In a mobile toilet this line takes flush water from a pump behind the machine to a nozzle inside the bowl: 10 litres a minute at about 1 bar. 20 a year.

Datum: the line's end in the nozzle; distances to the rear and down, in mm. Everything lies in one vertical plane.
- Nozzle: socket for a 10 mm pipe with an O-ring, 15 deep.
- Bowl wall: rubber sleeve for 10 mm, from 17 to 37.
- Toilet's back wall: 16 mm hole, from 310 to 316.
- Steel plate, mounted after the line: from 341 to 345, with a 16 mm hole 173 lower.
- Pump: push-fit port for 10 mm, also 173 lower, mouth at 353. The pipe goes in 18.

Between wall and plate there is a 25 mm gap. The line must go in from the rear, with no joint inside the toilet, and must not sag or corrode in damp air.

Seals at both ends and in the bowl's wall want a round, hard 10 mm surface. Stainless tube of 10 × 1 mm gives that, and it holds its shape across the toilet without a clip. Its 8 mm bore passes 10 l/min at 3.3 m/s.

The pipe is a Z with two bends. The long leg is straight for 309 mm, so it slides in from the rear through the toilet's back wall and the bowl's wall, before the plate is on. The sleeve is then pushed over its end from inside the bowl, and the nozzle holds it in. The upright leg runs 329 mm from the datum, near the middle of the 25 mm gap, with at least 7 mm free on each side.

Both bends have a 20 mm radius, so one bending tool does. The pump's side sets the limit: after the bend 22 mm of straight pipe remains, and the port needs 18. A 25 mm radius would leave 17 mm, and the curve would jam in the port's mouth.

Both ends have a 0.5 mm chamfer, so that they don't cut the O-rings.

The model, in CadQuery:

```python
"""Flush pipe. x points to the rear and z up; the line's end in the nozzle is at x = -25, z = 503."""

import cadquery as cq

PIPE_D = 10
PIPE_WALL = 1
PIPE_R = 20
PIPE_X = (-25, 304, 346)
PIPE_Z = (503, 330)
PIPE_LEAD = 0.5

path = (
    cq.Workplane("XZ")
    .moveTo(PIPE_X[0], PIPE_Z[0])
    .lineTo(PIPE_X[1] - PIPE_R, PIPE_Z[0])
    .tangentArcPoint((PIPE_R, -PIPE_R))
    .lineTo(PIPE_X[1], PIPE_Z[1] + PIPE_R)
    .tangentArcPoint((PIPE_R, -PIPE_R))
    .lineTo(PIPE_X[2], PIPE_Z[1])
    .wire()
)


def rod(d):
    return cq.Workplane("YZ", origin=(PIPE_X[0], 0, PIPE_Z[0])).circle(d / 2).sweep(path)


pipe = rod(PIPE_D).faces("<X or >X").edges().chamfer(PIPE_LEAD)
pipe = pipe.cut(rod(PIPE_D - 2 * PIPE_WALL))

result = pipe
```
